- Fills the space between a jaw's pivot plate and the frame's pivot boss, and helps the plate carry the pin.
- Datum: the inner face of the pivot plate, which is 15 mm thick. This piece sits against it.
- The frame's boss ends 6.5 mm from the datum. A shim, 80 mm across, runs in between and needs a 1.5 mm gap.
- Pin: 50 mm, fixed in the jaw.
- Load: up to 157 kN across the pin on this side of the joint.
- Greased, but muddy.
- Yearly need: 240.

On the pivot plate alone the pin would press with 157,000 / (50 × 15) = 209 MPa. The gap leaves room for a 5 mm ring, which brings it down to 157 MPa and gives the shim a flat face to run on.

The ring is 86 mm outside, 3 mm past the shim all round, so the whole shim is backed. I turn it from S355, which welds easily to the plate. Its 50 mm bore is finished together with the plate's after welding, or the pin would ride on only one of them. All edges are broken 0.5 mm.

The part in build123d (millimetres):

```python
"""Inner jaw boss."""

from build123d import *

PIN_BORE = 50
BOSS_D = 86
BUSH_L = 50
PLATE = 15  # frame plates, pivot plates, lugs and stops
LEAD_IN = 1
OUTER_LUG_X = 145
SHIM_GAP = 1.5
INNER_JAW_X = 218
FRAME_BOSS_X = OUTER_LUG_X + PLATE + SHIM_GAP
JAW_BOSS_X = FRAME_BOSS_X + BUSH_L + SHIM_GAP
LOW = (Align.CENTER, Align.CENTER, Align.MIN)
outside = BOSS_D
bore = PIN_BORE
length = INNER_JAW_X - JAW_BOSS_X
edge = LEAD_IN / 2

with BuildPart() as ring:
    Cylinder(outside / 2, length, align=LOW)
    Hole(bore / 2)
    if edge:
        chamfer(ring.edges().filter_by(GeomType.CIRCLE), edge)

result = ring.part
```
